Please design the large gear of a toy rotor drive. Datum: rotor axis, z up from the body's seam, mm.

It has 60 teeth of module 0.4 at 20°. It meshes at 13.8 centres with a 9-tooth nylon pinion shifted by +0.35, whose teeth span z −8.2 to −5.6, with a 4.8 collar above them. It sits on a 1.5 steel shaft, knurled there, with a head 2.6 across and 0.6 thick that must end no lower than z −8. The face of a bronze bush, 1.53 bore and 3.2 across its flat, is at z −4.4. The gear pushes up on it with the rotor's lift, 0.44 N, and needs 0.1 of clearance there, half of the end float.

Room: radius 12.8, floor at z −8.6, and a motor socket down to z −5.3 beyond radius 9. Peak torque is 8 mN m, speed 5,300 rpm, running dry. Cooling air should pass. 400,000 a year.

Dry running against nylon and bronze suits acetal, and moulding gives finished teeth. I shift the teeth by −0.35 to match the pinion, so the 13.8 mm centres stay standard, and thin them for 0.08 mm of backlash. The face is 1.8 mm wide. At the peak a tooth carries 8 / 12 = 0.67 N, which is little.

The rim under the teeth and the web are both about 0.85 mm thick, so the gear shrinks evenly and stays round. Six 5.6 mm holes leave spokes 1.2 mm wide; they save weight and let air through to the pod's floor.

The hub rises to z −4.5, 0.1 mm below the bush. Under lift it bears on about 6.2 mm², so the pressure is 0.07 MPa.

The 1.45 mm bore presses onto the knurl. A 2.8 mm recess below takes the shaft's head flush, so the head lifts the gear directly.

CAD program (build123d, mm):

```python
"""Wheel."""

import math
from build123d import *

DRAFT = 0.6
PLAY = 0.1
PRESS = 0.05
NECK_TOP = 14
MODULE = 0.4
WHEEL_TEETH = 60
SHIFT = 0.35
BACKLASH = 0.08
WHEEL_ADDENDUM = 0.9
WHEEL_Z, WHEEL_FACE, WHEEL_WEB, WHEEL_RIM_R, WHEEL_HUB_D = -8, 1.8, 0.85, 10.5, 3.6
WHEEL_HOLES, WHEEL_HOLE_D, WHEEL_HOLE_R = 6, 5.6, 6.8
SHAFT_D = 1.5
SHAFT_HEAD_D = 2.6
SHAFT_HEAD_H = 0.6
BUSH_L = 2
BUSH_PROUD = 0.2
TUBE_Z = -4.2


def lean(height, draft=DRAFT):
    return abs(height) * math.tan(math.radians(draft))


def polar(r, angle):
    return r * math.cos(math.radians(angle)), r * math.sin(math.radians(angle))


def post(d, z0, z1, draft=DRAFT):
    """A round boss or core pin, d across at z0, narrowing toward z1 (widening, if the draft is negative)."""
    plane = Plane((0, 0, z0), x_dir=(1, 0, 0), z_dir=(0, 0, z1 - z0))
    if not draft:
        return Solid.make_cylinder(d / 2, abs(z1 - z0), plane)
    return Solid.make_cone(d / 2, d / 2 - lean(z1 - z0, draft), abs(z1 - z0), plane)


SHAFT_Z = WHEEL_Z + SHAFT_HEAD_H  # under the head
BUSH_ZS = (TUBE_Z - BUSH_PROUD, NECK_TOP + BUSH_PROUD - BUSH_L)


def gear_outline(teeth, shift, addendum, backlash=0.0):
    """Involute teeth at 20 degrees, the first centred on +x."""
    pressure, pitch = math.radians(20), MODULE * teeth / 2
    base, root, tip = pitch * math.cos(pressure), pitch + MODULE * (shift - 1.25), pitch + MODULE * (shift + addendum)
    thick = MODULE * (math.pi / 2 + 2 * shift * math.tan(pressure)) - backlash
    involute = lambda a: math.tan(a) - a
    half = lambda r: math.degrees(thick / (2 * pitch) + involute(pressure) - involute(math.acos(min(base / r, 1))))
    start = max(base, root)
    with BuildSketch(mode=Mode.PRIVATE) as outline:
        with BuildLine():
            for k in range(teeth):
                at = 360 * k / teeth
                for side in (1, -1):
                    ThreePointArc(*(polar(r, at + side * half(r)) for r in (start, (start + tip) / 2, tip)))
                    if root < base:
                        Line(polar(root, at + side * half(root)), polar(base, at + side * half(base)))
                Line(polar(tip, at - half(tip)), polar(tip, at + half(tip)))
                Line(polar(root, at + half(root)), polar(root, at + 360 / teeth - half(root)))
        make_face()
    return outline.sketch


with BuildPart() as wheel:
    extrude(Pos(0, 0, WHEEL_Z) * gear_outline(WHEEL_TEETH, -SHIFT, WHEEL_ADDENDUM, BACKLASH), amount=WHEEL_FACE, dir=(0, 0, 1))
    add(post(2 * WHEEL_RIM_R, WHEEL_Z + WHEEL_WEB, WHEEL_Z + WHEEL_FACE, -2), mode=Mode.SUBTRACT)
    add(post(WHEEL_HUB_D, WHEEL_Z, BUSH_ZS[0] - PLAY, 1))
    with PolarLocations(WHEEL_HOLE_R, WHEEL_HOLES):
        add(post(WHEEL_HOLE_D, WHEEL_Z, 0, 0), mode=Mode.SUBTRACT)
    add(post(SHAFT_D - PRESS, WHEEL_Z, 0, 0), mode=Mode.SUBTRACT)
    add(post(SHAFT_HEAD_D + 2 * PLAY, WHEEL_Z, SHAFT_Z, 1), mode=Mode.SUBTRACT)

result = wheel.part
```
